Design the post of an outdoor charge point. Heights are from the ground; sideways positions are from the post's centre.

- **Foot:** on an 8 mm base plate.
- **Front:** a 3 mm steel plate carrying the head lies against it from 839 to 1,212 mm. Its window, 92 mm wide, runs from 859 to 921 mm, and its sides and top need a weld from behind. The head hides everything up to 1,291 mm.
- **Supply cable:** 18.4 mm thick, it climbs inside and leaves through that window at 45°. Its underside crosses the front wall at about 861 mm and needs 10 mm of clearance.
- **Back:** a fitter reaches cable clamps at 705 mm and an earth stud at 778 mm. The cover's six M5 rivet nuts, 7 mm thick, sit at ±44 mm, at 690, 775 and 860 mm.
- **Load:** 500 N of leaning at 1,291 mm.
- **Mass:** at most 13 kg.

20,000 a year, cheaply. Our deburring trough takes 300 mm.

Stock hollow section, 120 × 80 × 3 mm in S235, needs no forming or seam. It is sawn to 1,220 mm, so it ends 16 mm above the head's plate, still hidden.

The width comes from the front window. That is 98 mm wide, 3 mm more than the plate's on each side, which leaves room for the weld. A 120 mm tube with 6 mm corners has 108 mm of flat; a 100 mm tube would have only 88. The window reaches down to 845 mm, because an edge just 3 mm below the plate's would come too close to the cable.

The rear opening, 70 × 190 mm, spans 680 to 870 mm and bares both clamps and stud. The rivet nuts' holes are 7.3 mm, to leave room for the coat.

Leaning stresses the foot to 645 N m / 31 cm³ = 21 MPa. Where the two openings overlap, the post is weakest at the top rivet nuts' holes, at 860 mm: 216 N m / 9.8 cm³ gives about 22 MPa.

The openings are milled, and their edges are broken on the same machine, as the post is too long for the trough.

CAD program (build123d, mm):

```python
"""Column. Its front is y = 0, and its foot z = 0."""

from build123d import *

BASE_T = 8
COLUMN_W, COLUMN_L = 120, 1220
COLUMN_D, COLUMN_WALL, COLUMN_R = 80, 3, 6  # hollow section 120 x 80 x 3 to EN 10219
CABLE_WINDOW, CABLE_WINDOW_Y = (92, 62), -167  # in the head plate
WINDOW_WELD, WINDOW_DROP = 3, 11  # the column's is larger by the weld, and reaches further down, clear of the cables' bend
COLUMN_WINDOW = (CABLE_WINDOW[0] + 2 * WINDOW_WELD, CABLE_WINDOW[1] + 2 * WINDOW_WELD + WINDOW_DROP)
COLUMN_WINDOW_Y = CABLE_WINDOW_Y - WINDOW_DROP / 2
HATCH_Z = 775
HATCH_OPENING = (70, 190)
HATCH_SCREWS = [(s * 44, k * 85) for k in (-1, 0, 1) for s in (-1, 1)]
OPENING_R = 10
RIVET_NUT_D = 7
RIVET_NUT_HOLE = RIVET_NUT_D + 0.3  # leaves room for the coat
HEAD_Z = 1057
CUT = Mode.SUBTRACT


def rounded(size, radius=0, plane=Plane.XY, at=(0, 0)):
    with BuildSketch(plane) as sketch:
        with Locations(at):
            RectangleRounded(*size, radius) if radius else Rectangle(*size)
    return sketch.sketch


def grown(size, margin):
    return size[0] + 2 * margin, size[1] + 2 * margin


def pad(size, z0, z1, at=(0, 0), radius=0, draft=0, mode=Mode.ADD):
    """A rectangular pad, rib or pocket of that size at z0, narrowing toward z1."""
    plane = Plane((*at, z0), x_dir=(1, 0, 0), z_dir=(0, 0, z1 - z0))
    extrude(rounded(size, radius, plane), abs(z1 - z0), taper=draft, mode=mode)


def pocket(size, z0, z1, at=(0, 0), radius=0, draft=0):
    pad(size, z0, z1, at, radius, draft, CUT)


size, middle = (COLUMN_W, COLUMN_D), (0, COLUMN_D / 2)
with BuildPart() as part:
    pad(size, 0, COLUMN_L, middle, COLUMN_R)
    pocket(grown(size, -COLUMN_WALL), 0, COLUMN_L, middle, COLUMN_R - COLUMN_WALL)
    window = rounded(COLUMN_WINDOW, OPENING_R + WINDOW_WELD, Plane.XZ, (0, HEAD_Z + COLUMN_WINDOW_Y - BASE_T))
    extrude(window, -COLUMN_WALL, mode=CUT)
    with BuildSketch(Plane.XZ.offset(-COLUMN_D)):
        with Locations((0, HATCH_Z - BASE_T)):
            RectangleRounded(*HATCH_OPENING, OPENING_R)
            with Locations(*HATCH_SCREWS):
                Circle(RIVET_NUT_HOLE / 2)
    extrude(amount=COLUMN_WALL, mode=CUT)

result = part.part
```
